This pinion takes a servo motor's torque to the large gear that swings a robot arm. The motor stands upright; levels are measured down from its mounting face.

- Motor shaft: 32 mm, from a shoulder at 8 mm to its tip at 58 mm, with an M12 thread in the tip. A key 10 mm wide stands 3 mm proud from 13 to 53 mm.
- Mating gear: module 3, 100 teeth, 20° pressure angle, axis 186 mm away, teeth from 149 to 179 mm.
- A 6010 ball bearing (50 × 80 × 16 mm) steadies the pinion. Its outer ring slides in an 80 mm seat that reaches from 89 to 135 mm.
- Motor and pinion are lowered together through that seat. The room ends at 185 mm.
- Torque up to 75 N m, reversing, at up to 2,920 rpm, in grease.

An axis distance of 186 mm with 100 teeth leaves 24 for the pinion. Its tip circle is then 78 mm, which just passes the 80 mm bearing seat. The teeth run from 147 to 181 mm, 2 mm past the mating gear at each end.

At 75 N m the tooth force is 75 / 0.036 = 2.1 kN, far below the motor's tip. The bearing therefore sits close above the teeth, at 95 to 111 mm, between a 58 mm shoulder and a circlip.

An M12 screw from below draws the floor of the socket against the shaft's tip, and the mouth stays 1.5 mm clear of the motor's shoulder. That makes the socket blind, so a keyway can't be broached. A 10 mm slot is milled through its 8.9 mm wall instead.

16MnCr5 is hobbed soft and then case-hardened, which gives hard flanks on a tough core. Bearing seat and bore are ground afterwards. At 2,920 rpm the flanks run at 11 m/s, too fast for the distortion that hardening leaves, so they are then honed to grade 6 from the ground bore.

CAD program (build123d, mm):

```python
"""J1 pinion. z = 0 is the motor's mounting face and z points up, so the brief's levels are negative here.
CENTRE_GEAR, J1_MOTOR_Z and PINION_BEARING_Z give heights above the robot's floor."""

import math
from collections import namedtuple
from build123d import *

Round = namedtuple("Round", "start outer inner edge plain", defaults=((), 0.5, 0))
Keyway = namedtuple("Keyway", "shaft width length z")
Gear = namedtuple("Gear", "module teeth start end")
Groove = namedtuple("Groove", "level way middle cord")


def spot(axis, u, v, h):
    """The point at h along the axis; u and v are the other two coordinates, in the order x, y, z."""
    return {"x": (h, u, v), "y": (u, h, v), "z": (u, v, h)}[axis]


def polar(r, angle, centre=(0, 0)):
    return centre[0] + r * math.cos(math.radians(angle)), centre[1] + r * math.sin(math.radians(angle))


def box_corners(u0, u1, v0, v1, r=0):
    return [(u0, v0, r), (u1, v0, r), (u1, v1, r), (u0, v1, r)]


Motor = namedtuple("Motor", "side scallop corner flange pilot groove bolt_circle bolt bore tie_circle tie_angle tie rear pocket rim dome shaft tip seal front_bearing rear_bearing rotor brake spring socket stator_key shrink retainer")
Spring, Retainer = namedtuple("Spring", "bore outside t fitted free newtons"), namedtuple("Retainer", "bore outside circle screw")
LARGE = Motor(side=180, scallop=(48, 56, 36), corner=14, flange=22, pilot=(114.3, 5), groove=Groove(0, 1, 123, 3), bolt_circle=200, bolt=12, bore=150, tie_circle=172, tie_angle=26, tie=6, rear=70, pocket=50, rim=10,
              dome=(118, 32), shaft=Keyway(32, 10, 40, -33), tip=-58, seal=(35, 52, 7), front_bearing=(35, 72, 17), rear_bearing=(25, 52, 15), rotor=(50, 98), brake=(126, 44, 30, 8), socket=(25, 30), stator_key=8,
              spring=Spring(43.5, 51.6, 0.6, 2.4, 4.8, 100), shrink=0.2, retainer=Retainer(64, 100, 86, 5))
SHAFT_SHOULDER = -8
TIGHT = 0.012
SHOULDER_GAP = 1.5  # between a large motor's shoulder and the hub on its shaft
CENTRE_GEAR, J1_PINION_TEETH = Gear(3, 100, 356, 386), 24
J1_MOTOR_Z = 535
PINION_BEARING, PINION_BEARING_Z = (50, 80, 16), 424


def outline(corners, place=lambda u, v: (u, v, 0)):
    """A closed wire through corners (u, v[, radius])."""
    ends, edges = [], []
    for before, here, after in zip([corners[-1], *corners[:-1]], corners, [*corners[1:], corners[0]]):
        p, r = Vector(place(*here[:2])), here[2] if len(here) > 2 else 0
        a, b = ((Vector(place(*q[:2])) - p).normalized() for q in (before, after))
        half = math.radians(a.get_angle(b)) / 2
        ends.append((p + a * (r / math.tan(half)), p + (a + b).normalized() * (r / math.sin(half) - r), p + b * (r / math.tan(half))) if r else (p, None, p))
    for (start, middle, end), after in zip(ends, [*ends[1:], ends[0]]):
        edges += [Edge.make_three_point_arc(start, middle, end)] if middle else []
        edges += [Edge.make_line(end, after[0])] if (end - after[0]).length > 1e-6 else []
    return Wire(edges)


def face_of(corners):
    face = Face(outline(corners))
    return face if face.normal_at().Z > 0 else -face


def prism(axis, corners, start, end):
    return Solid.extrude(Face(outline(corners, lambda u, v: spot(axis, u, v, start))), Vector(spot(axis, 0, 0, end - start)))


def step_line(start, steps):
    """Corners (radius, z) along one side of a turned shape."""
    points = []
    for d, end, *end_d in steps:
        points += [(d / 2, start), ((end_d or [d])[0] / 2, end)]
        start = end
    return [p for k, p in enumerate(points) if not k or p != points[k - 1]]


def round_section(shape):
    """Half the section of a turned shape, with its outside edges chamfered; the edges of narrow grooves stay sharp."""
    points = step_line(shape.start, shape.outer) + step_line(shape.start, shape.inner or [(0, shape.outer[-1][1])])[::-1]
    corners, count = [], len(points)
    for k, here in enumerate(points):
        far, before, after, beyond = (points[(k + n) % count] for n in (-2, -1, 1, 2))
        a, b = Vector(before) - Vector(here), Vector(after) - Vector(here)
        groove = min(math.dist(far, before) if abs(a.Y) < 1e-6 and a.length < 2.5 else 9, math.dist(after, beyond) if abs(b.Y) < 1e-6 and b.length < 2.5 else 9) < 4
        if 2 * here[0] not in (0, shape.plain) and a.cross(b).Z < 0 and abs(a.dot(b)) < 1e-6 and min(a.length, b.length) >= 2 * shape.edge > 0 and not groove:
            corners += [tuple(Vector(here) + d.normalized() * shape.edge)[:2] for d in (a, b)]
        else:
            corners.append(here)
    return corners


def revolve_round(shape):
    """Revolves a turned shape in the part that is being built."""
    revolve(Plane.XZ * face_of(round_section(shape)), Axis.Z)


def cut(*solids):
    for solid in solids:
        add(solid, mode=Mode.SUBTRACT)


def flank(module, teeth, backlash, radii):
    """(radius, half angle) of an involute tooth, 20 degree pressure angle."""
    pitch, involute = module * teeth / 2, lambda a: math.tan(a) - a
    base = pitch * math.cos(math.radians(20))
    half = (math.pi * module / 2 - backlash) / 2 / pitch + involute(math.radians(20))
    return [(r, math.degrees(half - involute(math.acos(min(base / r, 1))))) for r in radii]


BACKLASH = 0.05


def gear_face(gear):
    """A spur gear's outline, with a tooth on +x."""
    m, pitch, step = gear.module, gear.module * gear.teeth / 2, 360 / gear.teeth
    low, middle, tip = flank(m, gear.teeth, BACKLASH * m, (pitch - (1.1 if gear.teeth > 60 else 1) * m, pitch + 0.1 * m, pitch + m))
    edges = []
    for k in range(gear.teeth):
        at = lambda point, side, turn=0: polar(point[0], (k + turn) * step + side * point[1])
        edges += [Edge.make_three_point_arc(at(low, -1), at(middle, -1), at(tip, -1)), Edge.make_line(at(tip, -1), at(tip, 1)), Edge.make_three_point_arc(at(tip, 1), at(middle, 1), at(low, 1)),
                  Edge.make_three_point_arc(at(low, 1), polar(pitch - 1.25 * m, (k + 0.5) * step), at(low, -1, 1))]
    return Face(Wire(edges))


def tip_d(gear):
    return gear.module * (gear.teeth + 2)


def cut_teeth(gear):
    gaps = Face(Wire.make_circle(tip_d(gear) / 2 + 2)) - gear_face(gear)
    extrude(Pos(0, 0, gear.start - 0.6) * gaps.face(), gear.end - gear.start + 1.2, dir=(0, 0, 1), mode=Mode.SUBTRACT)


def slot_face(length, width):
    return face_of(box_corners(-length / 2, length / 2, -width / 2, width / 2, width / 2))


FLARE = (2.5, 4.5)  # at a slot's mouth, to each side and along it: it turns a key that comes in askew


def cut_drive_slot(width, mouth, end, flared=False):
    """A slot through the wall of a socket, from its mouth to a round end."""
    extrude(Plane((0, 0, mouth), x_dir=(0, 0, 1), z_dir=(1, 0, 0)) * slot_face(2 * abs(end - mouth), width), 40, mode=Mode.SUBTRACT)
    if flared:
        cut(prism("x", [(side * (width / 2 + out), mouth + along) for side, out, along in ((-1, FLARE[0], 0), (1, FLARE[0], 0), (1, 0, FLARE[1]), (-1, 0, FLARE[1]))], 0, 40))


J1_PINION = Gear(CENTRE_GEAR.module, J1_PINION_TEETH, CENTRE_GEAR.start - 2 - J1_MOTOR_Z, CENTRE_GEAR.end + 2 - J1_MOTOR_Z)
J1_PINION_SEAT, J1_PINION_SCREW_Z = PINION_BEARING_Z - J1_MOTOR_Z, -100
J1_PINION_CLIP_Z = J1_PINION_SEAT + PINION_BEARING[2]
J1_PINION_MOUTH = SHAFT_SHOULDER - SHOULDER_GAP
J1_PINION_ROUND = Round(J1_PINION.start, [(tip_d(J1_PINION), J1_PINION.end), (58, J1_PINION_SEAT), (PINION_BEARING[0] + TIGHT, J1_PINION_CLIP_Z), (47, J1_PINION_CLIP_Z + 2.15), (49.8, J1_PINION_MOUTH)],
                        [(20, J1_PINION_SCREW_Z), (13.5, LARGE.tip), (LARGE.shaft.shaft, J1_PINION_MOUTH)], plain=13.5)
J1_PINION_SLOT = (LARGE.shaft.width, J1_PINION_MOUTH, LARGE.tip + 2)

with BuildPart() as pinion:
    revolve_round(J1_PINION_ROUND)
    cut_teeth(J1_PINION)
    cut_drive_slot(*J1_PINION_SLOT)

result = pinion.part
```
